Job: cut green sticks up to 20 mm thick, with a saw that folds into a plier handle. Quantity: 50,000 a year.

Origin at its post (4.9 across), saw shut, x to the tip, y to the handle's open side. Thickness allowed by the stack: 1.5, between washers. The saw lies against the handle's wall, whose lower bend begins at y = -5.7. Nothing may pass x = 66.

It swings 180 degrees. A leaf spring 1 thick, from (16, -7.2), passes 6.4 from the post's axis and ends 3.8 further on. It can be lifted by 0.5 and should hold the saw both shut and open. A pin 2.5 across at (10.5, -3.3) carries it when shut. A thumbnail gets at it near x = 19, where the wall dips to y = 2.

Expect 50 N at the middle of the teeth, and wet, salty use.

A 20 mm stick needs a tooth row well over its own width to leave a stroke, so I give it 40 mm: ten teeth at 4 mm pitch, on a blade 65 long. They are symmetrical and cut both ways.

Setting teeth sideways would take width that the stack doesn't have. Instead they are ground at 45 degrees from each face in turn, so their points lie alternately on the two faces and cut a kerf 1.5 wide. Both faces then taper by 1.5 degrees to a back 1.0 to 1.15 thick, which runs free in that kerf.

The steel is 420 stainless, blanked with its teeth and a through slot for the thumbnail, then hardened to 52 HRC. Tooth roots have a 0.4 radius against cracks.

The base has a 6.9 cam between flats at 6.4, and a kick for the pin. Its 1.5 shoulder meets the leaf's end when open, with 50 × 40/6.9 = 290 N.

CAD program (CadQuery, mm):

```python
"""Saw."""

import math
import cadquery as cq

PIVOTS = 86
SHEET = 1
BORE_D = 5
BEND_R = 1.5
LEAF_PAST = 3.8
LEAF_ROOT = 70
PIN_D = 2.5
REST_ARM, REST_RISE = 10.5, 2.4  # the shut implements land on the rear pin, this far ahead of their post and above the bend
LOWER_WEB, LOWER_CAM = 8.2, 6.9
CAM_LIFT, SHOULDER, KICK, BASE_RELIEF = 0.5, 1.5, 12.2, 0.4
THIN_T = 1.5
SAW_FIRST, SAW_PITCH, SAW_TEETH, SAW_ROOTS, SAW_TIPS, SAW_HEEL = 59.5, 4, 11, 0, -2.9, 17.5
SAW_POINTS, SAW_BEVEL = -2.7, 45  # the teeth are ground to points from each face in turn
SAW_BACK, SAW_BACK_T, SAW_TAPER = [(67, 7), (14, 7)], 1, 1.5  # the blade thins toward its back, to run free in the kerf


def zigzag(first, pitch, count, root, tip):
    """root, tip: y and radius."""
    return [(first - pitch * k / 2, *(tip if k % 2 else root)) for k in range(2 * count - 1)]


def both_faces(edge, t, half_land, angle):
    return [(edge, t / 2 + half_land, angle), (edge, t / 2 - half_land, -angle)]


SAW_GULLETS = [(SAW_FIRST - k * SAW_PITCH, SAW_POINTS) for k in range(SAW_TEETH)]
SAW_BLADE = [  # from the spine round the tip
    (12, 6.8, 20), (30, 6.6, 100), (63.4, 4.2, 0.5), (60.6, 1.8, 0.8), (64.5, 0.4, 2), (65.4, -2.4, 0.8), (61.2, -2.6, 0.5),  # notched tip
    *zigzag(SAW_FIRST, SAW_PITCH, SAW_TEETH, (SAW_ROOTS, 0.4), (SAW_TIPS, 0.2)), (SAW_HEEL, SAW_POINTS, 1), (13, SAW_POINTS, 1)]
SLOT_START, SLOT_END, SLOT_Y, SLOT_W = 13, 24, 3.5, 2.5
SAW_BEVELS = [  # edge, height at the edge, angle (negative on the underside)
    *both_faces(SAW_BACK, THIN_T, SAW_BACK_T / 2, SAW_TAPER),
    *[(edge, THIN_T * (k % 2), SAW_BEVEL * (-1)**k) for k, edge in enumerate(zip(SAW_GULLETS[1:], SAW_GULLETS))]]


def rounded(profile, corners):
    """Carries a profile on by lines and tangent arcs through corners, from the first to the last but one."""
    points = [cq.Vector(*c[:2]) for c in corners]
    for before, point, after, corner in zip(points, points[1:], points[2:], corners[1:]):
        if len(corner) == 3:
            into, out = (point - before).normalized(), (after - point).normalized()
            reach = corner[2] * math.tan(into.getAngle(out) / 2)
            start, end = point - into * reach, point + out * reach
            profile = profile.lineTo(start.x, start.y).tangentArcPoint((end.x, end.y), relative=False)
        else:
            profile = profile.lineTo(point.x, point.y)
    return profile


def bevel(edge, z, angle, height=2):
    """What a wheel grinds off along an edge that has the metal on its left."""
    start, end = (cq.Vector(x, y, z) for x, y in edge)
    along, side = end - start, math.copysign(1, angle)
    slope = math.tan(math.radians(abs(angle)))
    reach = min(height / slope, 14)
    return (
        cq.Workplane(cq.Plane(origin=start, xDir=cq.Vector(0, 0, 1).cross(along), normal=along))
        .polyline([(-1, -side * slope), (reach, side * reach * slope), (reach, side * 2 * height), (-1, side * 2 * height)])
        .close()
        .extrude(along.Length)
    )


def turned(corners, angle):
    c, s = math.cos(math.radians(angle)), math.sin(math.radians(angle))
    return [(x * c - y * s, x * s + y * c, *radius) for x, y, *radius in corners]


# The leaf's length from its root to the cam, its slope where it lies on the cam, and how far it drops onto a flat
run, rise = PIVOTS - LEAF_ROOT, LOWER_WEB - SHEET
length = math.sqrt(run**2 + rise**2 - LOWER_CAM**2)
slope = math.degrees(math.atan2(rise, run) - math.atan2(LOWER_CAM, length))
drop = math.degrees(CAM_LIFT / length)

# The base has a cam between two flats, a shoulder for the leaf's end and a kick for the rear pin.
# The flat that shuts it is relieved, so that the leaf bears on its corner and keeps the kick on the pin
flat, lean = LOWER_CAM - CAM_LIFT, -slope - drop
arm = math.sqrt(LOWER_CAM**2 - flat**2)
seat = SHEET + BEND_R - LOWER_WEB + REST_RISE + PIN_D / 2
cam_start, cam_mid, cam_end = turned([(-arm, -flat), (-LOWER_CAM, 0), (-arm, flat)], lean)
corners = [
    cam_end,
    *turned([(LEAF_PAST, flat), (LEAF_PAST, flat + SHOULDER)], lean),
    *SAW_BLADE,
    (KICK, seat, 0.8), (REST_ARM - 2, seat, 1.5),
    *turned([(arm + 1, BASE_RELIEF - flat, 3)], lean),
    cam_start]

profile = cq.Workplane("XY").moveTo(*cam_start).threePointArc(cam_mid, cam_end)
piece = (
    rounded(profile, corners)
    .close()
    .moveTo(0, 0)
    .circle(BORE_D / 2)
    .moveTo((SLOT_START + SLOT_END) / 2, SLOT_Y)
    .slot2D(SLOT_END - SLOT_START + SLOT_W, SLOT_W)
    .extrude(THIN_T)
)
for ground in SAW_BEVELS:
    piece = piece.cut(bevel(*ground))

result = piece
```
